This rod joins a rotating crank to the rocker that swings a toy robot's arm.

Requirements:
- Distance between the two pivots: 21.8 mm.
- Both pivots are 3.6 mm plastic pins, one acetal and one nylon.
- Along the pins, the space between the crank's web and the rocker's shoulder is 2.8 mm.
- A 7 mm post stands on the rocker's axis, 10 mm from the rocker's pin. At its closest in the stroke, the line between the rod's pivots passes 7.4 mm from the post's centre.
- The crank's throw is 6.8 mm. A fixed ear of the gear case reaches into the rod's plane below the crank, and its nearest corner is 10.0 mm from the crank's axis.
- Load: 31 N in push or pull, set by a slipping clutch, at up to 56 cycles a minute.
- It is hung on its pins by hand, either way round.
- Yearly need: 200,000.

Nothing here needs metal. The narrowest section is beside an eye: (5.8 − 3.8) × 2.4 = 4.8 mm², or 6.5 MPa at 31 N. The lead-ins leave 1.9 mm of straight bore, so pressure on the pin is 31 / (3.6 × 1.9) = 4.5 MPa. Moulded acetal carries both easily. On the acetal pin it needs grease, since like plastics wear on each other.

The rod is a flat bar 2.4 mm thick, leaving 0.4 mm of side play in its space. Its shank is 3.4 mm wide, which passes the post with 7.4 − 1.7 − 3.5 = 2.2 mm to spare. The eyes are 5.8 mm across, and 2 mm fillets blend them into the shank.

The gear case's ear sets the size of the eyes. The eye on the crank sweeps out to 6.8 + 2.9 = 9.7 mm, which leaves 0.3 mm to the ear's corner, or 0.2 mm when its 0.1 mm of play on the pin is taken up. An eye 6.4 mm across would have no working gap: it would sweep out to 6.8 + 3.2 = 10.0 mm, where the corner stands, and the play would let it rub.

Both bores are 3.8 mm, 0.2 mm over the pins, with a lead-in at each face. The piece is the same from either side and from either end, so it cannot be fitted wrongly.

The model, in FreeCAD:

```python
"""Arm rod."""

import math
import FreeCAD as App
import Part
from FreeCAD import Vector


def polar(radius, angle, about=(0, 0)):
    return about[0] + radius * math.cos(math.radians(angle)), about[1] + radius * math.sin(math.radians(angle))


SHOULDER = (1, 205.5)
ARM_CRANK = (3, 182)
CRANK_PIN_D = 3.6
ROCKER_R, ROCKER_TURN, ARM_SWING = 10, 25, 86
ROCKER_PIN = polar(ROCKER_R, ROCKER_TURN, SHOULDER)
ARM_THROW = (math.dist(ARM_CRANK, ROCKER_PIN) - math.dist(ARM_CRANK, polar(ROCKER_R, ROCKER_TURN - ARM_SWING, SHOULDER))) / 2
ARM_ROD = math.dist(ARM_CRANK, ROCKER_PIN) - ARM_THROW
ARM_ROD_T = 2.4


def bore(d, z0, z1, lead=0.25, at=(0, 0)):
    """A straight bore with a lead-in at both ends."""
    x, y = at
    low = Part.makeCone(d / 2 + lead, d / 2, lead, Vector(x, y, z0))
    middle = Part.makeCylinder(d / 2, z1 - z0 - 2 * lead, Vector(x, y, z0 + lead))
    high = Part.makeCone(d / 2, d / 2 + lead, lead, Vector(x, y, z1 - lead))
    return low.multiFuse([middle, high])


length = ARM_ROD
width = 3.4
eye = 2.9  # radius; passes the gear case's ear with 0.3 to spare
thickness = ARM_ROD_T
pin_d = CRANK_PIN_D
neck = 2  # fillet radius between eye and bar

# the fillet at the upper eye's right side: its centre, ends and middle
turn = math.degrees(math.acos((width / 2 + neck) / (eye + neck)))
centre = polar(eye + neck, -turn)
on_eye = polar(eye, -turn)
on_neck = polar(neck, 180 - turn / 2, centre)
on_bar = (width / 2, centre[1])


def upper(p, side):
    return Vector(side * p[0], p[1], -thickness / 2)


def lower(p, side):
    return Vector(side * p[0], -length - p[1], -thickness / 2)


profile = [
    Part.Arc(upper(on_eye, 1), upper(on_neck, 1), upper(on_bar, 1)),
    Part.LineSegment(upper(on_bar, 1), lower(on_bar, 1)),
    Part.Arc(lower(on_bar, 1), lower(on_neck, 1), lower(on_eye, 1)),
    Part.Arc(lower(on_eye, 1), lower((0, eye), 1), lower(on_eye, -1)),
    Part.Arc(lower(on_eye, -1), lower(on_neck, -1), lower(on_bar, -1)),
    Part.LineSegment(lower(on_bar, -1), upper(on_bar, -1)),
    Part.Arc(upper(on_bar, -1), upper(on_neck, -1), upper(on_eye, -1)),
    Part.Arc(upper(on_eye, -1), upper((0, eye), 1), upper(on_eye, 1)),
]
link = Part.Face(Part.Wire([c.toShape() for c in profile])).extrude(Vector(0, 0, thickness))
for y in (0, -length):
    link = link.cut(bore(pin_d + 0.2, -thickness / 2, thickness / 2, at=(0, y)))

result = link
Part.show(result)
```
